- An electromagnetic chuck has a ring-shaped coil in a pocket of its steel body. This part keeps the coil off the pocket's floor and insulates it there.
- Pocket: 270 mm inside diameter, 380 mm outside diameter, 52 mm deep, with a flat floor.
- Coil: 275 mm inside, 375 mm outside, 44 mm high, about 11 kg. It is lowered on to this part.
- Resin is then poured round the coil, up to 4 mm below the pocket's rim. It must also cover the coil's top.
- Electrical: 110 V DC across this coil and a second one in series, 1.8 A. The body is earthed.
- The coil warms in use, and the chuck turns at up to 225 rev/min.
- 60 a year, one for each chuck.

Without a liner the coil's lowest turns would lie on earthed steel, and resin couldn't be relied on to creep beneath 11 kg of copper. A solid insulator has to be there before the pour.

I cut a flat ring from 2 mm G10 sheet. Glass-epoxy insulates, stays stiff when warm and bonds to the resin.

- **Thickness:** the pocket's 52 mm less 44 mm of coil and 4 mm left free at the rim gives 4 mm to share. The liner takes 2 mm, which leaves 2 mm of resin over the coil.
- **Diameters:** 270.6 and 379.4 mm. The gap of 0.3 mm at each wall lets the ring drop flat on the floor. It still reaches 2.2 mm past the coil on both sides, so no turn overhangs it.

The part in CadQuery (millimetres):

```python
"""Outer coil liner."""

import cadquery as cq

COIL_R = ((45, 100), (135, 190))
LINER_T = 2


def inset(span, by):
    return span[0] + by, span[1] - by


def make_ring(bore, d, width):
    return cq.Workplane("XY").circle(d / 2).circle(bore / 2).extrude(width)


k = 1

result = make_ring(*(2 * r for r in inset(COIL_R[k], 0.3)), LINER_T)
```
